Each roller of a pipe stand sits on a movable foot, so that the stand suits pipe of 114 to 356 mm; that takes the foot's origin from 38 to 207 mm off the pipe's axis. The roller sits above this origin for pipe of 190 mm and more, and 70 mm further out for smaller pipe. The stand's flat base has M16 threads every 40 mm from 40 to 320 mm off the axis, in two rows 200 mm apart, and two upright plates 12 mm thick, centred 120 mm apart, are welded on top from 28 mm inside the origin to 122 mm outside it. The heaviest pipe presses on the roller, 326 mm above the base, with 13.4 kN outward and 10 kN down. The opposite foot must not be touched at the smallest setting, and 200 are needed a year.

A plate with slots does the job, because the base already has a row of threads. I cut it from 15 mm S235, 150 x 250 mm, as long in the direction of travel as the uprights it carries, and paint it. At the smallest setting its inner edge is 10 mm from the axis, so the two feet stay 20 mm apart.

Two slots for M16 lie over the rows of threads. A screw can move 110 mm in them, so with threads every 40 mm at least two are always in reach in each slot, and four screws hold the foot at any setting. At 30 kN each and a friction of 0.15 they resist 18 kN, against 13.4.

The outward push also tips the foot. At the widest setting each inner screw then pulls with about 12.2 kN, 34 mm from the upright. Over some 60 mm of width that bends 15 mm plate to 184 MPa, against a yield of 235.

The model, in FreeCAD:

```python
"""Roller shoe. Slides across the base to suit the pipe; x runs outward from the foot's origin, and z = 0 is the floor, 520 below the top of the base."""

import FreeCAD as App
import Part
from FreeCAD import Vector


CHANNEL_Z = 500
STAND_BASE = (1640, 660, 20)
SHOE_X = (-28, 122)
SHOE_HALF = 125
SHOE_T = 15
SHOE_SLOT = (-8, 102)
SHOE_SLOT_Y = 100
STAND_Z = CHANNEL_Z + STAND_BASE[2]
CLEAR = {3: 3.4, 4: 4.5, 5: 5.5, 6: 6.6, 8: 9, 10: 11, 12: 13.5, 16: 17.5, 20: 22}


def block(x0, x1, y0, y1, z0, z1):
    return Part.makeBox(x1 - x0, y1 - y0, z1 - z0, Vector(x0, y0, z0))


def slot(x0, x1, y, d, z, h):
    r = d / 2
    a, b = Vector(x0, y - r, z), Vector(x1, y - r, z)
    c, e = Vector(x1, y + r, z), Vector(x0, y + r, z)
    wire = Part.Wire([
        Part.LineSegment(a, b).toShape(),
        Part.Arc(b, Vector(x1 + r, y, z), c).toShape(),
        Part.LineSegment(c, e).toShape(),
        Part.Arc(e, Vector(x0 - r, y, z), a).toShape(),
    ])
    return Part.Face(wire).extrude(Vector(0, 0, h))


p = block(*SHOE_X, -SHOE_HALF, SHOE_HALF, STAND_Z, STAND_Z + SHOE_T)
for y in (-SHOE_SLOT_Y, SHOE_SLOT_Y):
    p = p.cut(slot(*SHOE_SLOT, y, CLEAR[16], STAND_Z, SHOE_T))

result = p
Part.show(result)
```
